Design the spring contact for a crystal test socket. Two are used in each instrument, 1,000 a year. x runs along the row of pins, from the contact's own middle; heights are from the circuit board.

- It grips one round pin at a time, at least 6 mm long: 0.43 to 1.02 mm thick at x = -3.06, or 1.27 mm at x = 0.67. The second contact is its mirror image in use.
- The pin enters from a housing face 12 mm above the board, through an opening 8 mm along x and 7.5 mm across. Below 7.5 mm height the housing is 5.6 mm across, and it is fitted over the contact from above.
- It is soldered into a 1 mm board with two 1.5 mm holes, 6 mm apart along x.
- Two contacts together may need at most 20 N to plug in.
- It carries milliamperes at up to 60 MHz, is plugged 100 times a day and is wiped with alcohol.

One contact must serve two pin positions, so I make it a wide clip: two leaves 7.5 mm wide, closing on each other. The 1.02 mm pin, the outermost, still lies 0.18 mm inside the leaf's edge.

The strip is 0.25 mm phosphor bronze, laser cut and bent, with 0.5 mm inner radii at the root. The leaves lean in to a throat with a 0.05 mm gap, 3.3 to 4.3 mm below the housing's face, where a 6 mm pin reaches. Above it they flare at 40 degrees to lips 4.9 mm across, which catch the pin yet pass through the 5.6 mm housing.

A 1.27 mm pin moves each leaf 0.61 mm. As a cantilever about 8 mm long, the leaf then presses with 3 to 4 N at roughly 400 MPa, which suits spring temper. Plugging in two contacts takes at most about 20 N; to be tested.

Two tails, 1.2 mm wide, reach 2.2 mm down through the board. Silver over nickel keeps the contact resistance low.

CAD program (FreeCAD, mm):

```python
"""Contact clip. Two leaves lean together to a flat throat, and flare out to lips at the housing's face that lead the pin in; two tails are soldered in the circuit board."""

from math import cos, radians, sin, tan

import FreeCAD as App
import Part
from FreeCAD import Vector

CLIP_W = 7.5
CLIP_FLARE = 40
CLIP_LIP = 3.4
LIP_R = 1
CLIP_T, CLIP_R, CLIP_BACK = 0.25, 0.5, 4.6
THROAT, THROAT_GAP, THROAT_R = (7.5, 9.3), 0.05, 1.5  # from and to, over the clip's back
TAIL_W = 1.2
TAIL_L = 2.2
TAIL_SPAN = 6
TAIL_RELIEF = 0.3
X, Z = Vector(1, 0, 0), Vector(0, 0, 1)


def flange(heading, reach, width, height, t, radius):
    """A square bend and its leg, down from a sheet that lies on z = 0; reach and height are outside sizes."""
    outer = radius + t
    start = reach - outer

    def point(x, z):
        return Vector(x, -width / 2, z)

    def bend(r):
        middle = point(start + r * cos(radians(45)), -radius + r * sin(radians(45)))
        return Part.Arc(point(start, r - radius), middle, point(start + r, -radius)).toShape()

    leg = Part.makePolygon([
        point(reach, -radius),
        point(reach, t - height),
        point(reach - t, t - height),
        point(reach - t, -radius),
    ])
    root = Part.makeLine(point(start, 0), point(start, t))
    profile = Part.Face(Part.Wire([bend(outer), *leg.Edges, bend(radius), root]))
    return profile.extrude(Vector(0, width, 0)).rotated(Vector(), Z, heading)


def strip_side(points, radii, offset):
    """The edges of a line in a YZ plane with its corners rounded, moved to its left by offset."""
    edges = []
    start = points[0] + X.cross((points[1] - points[0]).normalize()) * offset
    for before, corner, after, radius in zip(points, points[1:], points[2:], radii):
        u, v = (corner - before).normalize(), (after - corner).normalize()
        n, m = X.cross(u), X.cross(v)
        setback = radius * tan(u.getAngle(v) / 2)
        to_centre = radius if u.cross(v).x > 0 else -radius
        centre = corner - u * setback + n * to_centre
        arc = [centre + normal * (offset - to_centre) for normal in (n, (n + m).normalize(), m)]
        edges += [Part.makeLine(start, arc[0]), Part.Arc(*arc).toShape()]
        start = arc[2]
    end = points[-1] + X.cross((points[-1] - points[-2]).normalize()) * offset
    edges.append(Part.makeLine(start, end))
    return edges, points[0] + X.cross((points[1] - points[0]).normalize()) * offset, end


throat = [Vector(-CLIP_W / 2, (CLIP_T + THROAT_GAP) / 2, z) for z in THROAT]
lip = throat[1] + Vector(0, sin(radians(CLIP_FLARE)), cos(radians(CLIP_FLARE))) * CLIP_LIP
leaf = [Vector(-CLIP_W / 2, CLIP_BACK / 2, CLIP_T / 2), *throat, lip]
middle = leaf[::-1] + [Vector(p.x, -p.y, p.z) for p in leaf]  # the strip's centre line
throat_r, back_r = THROAT_R + CLIP_T / 2, CLIP_R + CLIP_T / 2
radii = [throat_r, throat_r, back_r, back_r, throat_r, throat_r]

left, left_start, left_end = strip_side(middle, radii, CLIP_T / 2)
right, right_start, right_end = strip_side(middle, radii, -CLIP_T / 2)
outline = Part.Wire([
    *left,
    Part.makeLine(left_end, right_end),
    *right[::-1],
    Part.makeLine(right_start, left_start),
])
clip = Part.Face(outline).extrude(Vector(CLIP_W, 0, 0))
lip_corners = [e for e in clip.Edges if e.Length < LIP_R and e.CenterOfMass.z > lip.z - CLIP_T]
clip = clip.makeFillet(LIP_R, lip_corners)

# the opening round a tail, with a round-ended relief on each side of its root
root = TAIL_SPAN / 2 - CLIP_R
relief = root - TAIL_RELIEF / 2
inside, outside = TAIL_W / 2, TAIL_W / 2 + TAIL_RELIEF
relief_end = Vector(root - TAIL_RELIEF, (inside + outside) / 2, 0)
opening = Part.Wire([
    *Part.makePolygon([
        Vector(relief, outside, 0),
        Vector(root + CLIP_W, outside, 0),
        Vector(root + CLIP_W, -outside, 0),
        Vector(relief, -outside, 0),
    ]).Edges,
    Part.Arc(
        Vector(relief, -outside, 0),
        Vector(relief_end.x, -relief_end.y, 0),
        Vector(relief, -inside, 0),
    ).toShape(),
    *Part.makePolygon([
        Vector(relief, -inside, 0),
        Vector(root, -inside, 0),
        Vector(root, inside, 0),
        Vector(relief, inside, 0),
    ]).Edges,
    Part.Arc(Vector(relief, inside, 0), relief_end, Vector(relief, outside, 0)).toShape(),
])
notch = Part.Face(opening).extrude(Vector(0, 0, CLIP_T))
for heading in (0, 180):
    clip = clip.cut(notch.rotated(Vector(), Z, heading))

tails = [
    flange(heading, TAIL_SPAN / 2 + CLIP_T, TAIL_W, TAIL_L + CLIP_T, CLIP_T, CLIP_R)
    for heading in (0, 180)
]
result = clip.multiFuse(tails).removeSplitter()
Part.show(result)
```
